- Hinged closing bar of a dog-leash clip; swings 46° inward.
- Datum: hinge axis; z along the bar to the frame's nose, x inward.
- Hinge: 2.05 mm rivet through a 2.85 mm tongue that reaches at most 3.6 mm along z.
- Nose: 4 mm thick bulb from z 22.3 to 27, then a 2.4 mm neck. The gate lands on its face at x = 0.5. Past z 27.2 the neck's inner side curves inward, to about x = 1.6 at z 30.3.
- Return spring inside: 4.5 mm across, from z 5.3 to 21.
- Lock sleeve: M8 x 0.75 inside, 6.9 mm rear bore, 8.8 mm mouth whose floor must stop at z 20.4. A 0.6 mm wire ring, 6.1 mm inside, stops its return at z 9.
- At the clip's breaking load the gate carries about 0.7 kN lengthwise.
- Outdoors; low mass.
- 200,000 a year.

The spring and the sleeve both want a round bar, so the gate is turned from aluminium 7075-T6. It is 6.6 mm across, with a 4.7 mm bore to z 21 as the spring's seat. The ring's groove has a 6.3 mm floor, which leaves a 0.8 mm wall.

The thread stands above the bar from z 13.7 to 18.9 and ends in an undercut. An 8.6 mm flange at z 20.4 is the sleeve's stop.

A 3 mm fork, 5 mm deep past the hinge, clears the tongue. At the other end a 4.3 mm pocket takes the bulb and a 2.7 mm slot its neck. The pocket ends 0.15 mm beyond the bulb, so the gate shuts freely, yet its shoulders catch the bulb when the frame spreads. A 60° V at the slot's mouth centres the closing gate. Fork and keyhole have round ends and are milled in one clamping.

The part in CadQuery (millimetres):

```python
"""Gate."""

import math

import cadquery as cq

GATE_D, GATE_HEEL, GATE_TIP, GATE_END_R = 6.6, -3.4, 30.3, 1
RIVET_HOLE = 2.1
FORK_W = 3
FORK_END = 5
NECK_T, BULB_T, BULB_TIP, BULB_L, KEY_R = 2.4, 4, 22.3, 4.7, 1.5  # keylock nose
NOSE_FACE = 0.5
KEY_PLAY, POCKET_START, SLOT_START, SLOT_FLOOR = 0.15, 21.6, 26.5, 2  # keyhole in the gate
LEAD_IN, LEAD_IN_APEX, LEAD_IN_START = 60, 0.5, 26  # V at the mouth of the neck's slot
BULB_END = BULB_TIP + BULB_L
BORE_D = 4.7
BORE_END = 21
SLEEVE_Z = 12.6
SLEEVE_L = 11.8
MOUTH_L = 4
THREAD_D = 8
THREAD_Z = 13.7
THREAD_CHAMFER = 0.45
FLANGE_D, FLANGE_L, UNDERCUT_D, UNDERCUT_L = 8.6, 1, 6.9, 1.5  # the sleeve's stop at the end of the gate's thread
RING_Z = 9
RING_GROOVE_D = 6.3
RING_GROOVE_W = 0.7
FLANGE_Z = SLEEVE_Z + SLEEVE_L - MOUTH_L  # locked, the floor of the sleeve's mouth is drawn tight against the flange
THREAD_END = FLANGE_Z - UNDERCUT_L


def cylinder(d, z, length):
    return cq.Workplane("XY", origin=(0, 0, z)).circle(d / 2).extrude(length)


# threaded band, its undercut, flange and bar
gate = (
    cylinder(THREAD_D, THREAD_Z, THREAD_END - THREAD_Z)
    .edges("%CIRCLE")
    .chamfer(THREAD_CHAMFER)
    .union(cylinder(UNDERCUT_D, THREAD_END, UNDERCUT_L))
    .union(cylinder(FLANGE_D, FLANGE_Z, FLANGE_L))
    .union(cylinder(GATE_D, GATE_HEEL, GATE_TIP - GATE_HEEL).edges("%CIRCLE").fillet(GATE_END_R))
)

# ring groove and spring bore
groove = (
    cq.Workplane("XY", origin=(0, 0, RING_Z))
    .circle(GATE_D)
    .circle(RING_GROOVE_D / 2)
    .extrude(RING_GROOVE_W / 2, both=True)
)
gate = gate.cut(groove).cut(cylinder(BORE_D, GATE_HEEL, BORE_END - GATE_HEEL))

# fork
fork = (
    cq.Workplane("YZ", origin=(0, 0, GATE_HEEL))
    .slot2D(2 * (FORK_END - FORK_W / 2 - GATE_HEEL) + FORK_W, FORK_W, 90)
    .extrude(GATE_D, both=True)
)
gate = gate.cut(fork)


# keyhole, open to the outside: a pocket for the bulb, a deeper slot for the neck, and its lead-in
def neck_slot(floor):
    width = NECK_T + 2 * KEY_PLAY
    return (
        cq.Workplane("YZ", origin=(floor, 0, GATE_TIP))
        .slot2D(2 * (GATE_TIP - SLOT_START) + width, width, 90)
        .extrude(-GATE_D)
    )


keyhole = (
    cq.Workplane("YZ", origin=(NOSE_FACE, 0, (POCKET_START + BULB_END + KEY_PLAY) / 2))
    .slot2D(BULB_END + KEY_PLAY - POCKET_START, BULB_T + 2 * KEY_PLAY, 90)
    .extrude(-GATE_D)
    .union(neck_slot(NOSE_FACE))
    .edges("|X")
    .edges(cq.selectors.BoxSelector((-GATE_D, -BULB_T / 2, SLOT_START), (NOSE_FACE, BULB_T / 2, BULB_END)))
    .fillet(KEY_R - KEY_PLAY)
)
half_angle = math.radians(LEAD_IN / 2)
lead_in_x = LEAD_IN_APEX - GATE_D * math.cos(half_angle)
lead_in_y = GATE_D * math.sin(half_angle)
lead_in = (
    cq.Workplane("XY", origin=(0, 0, LEAD_IN_START))
    .polyline([(LEAD_IN_APEX, 0), (lead_in_x, lead_in_y), (lead_in_x, -lead_in_y)])
    .close()
    .extrude(GATE_D)
)
gate = gate.cut(neck_slot(SLOT_FLOOR)).cut(keyhole).cut(lead_in)

# rivet hole
gate = gate.cut(cq.Workplane("XZ").circle(RIVET_HOLE / 2).extrude(GATE_D, both=True))

result = gate
```
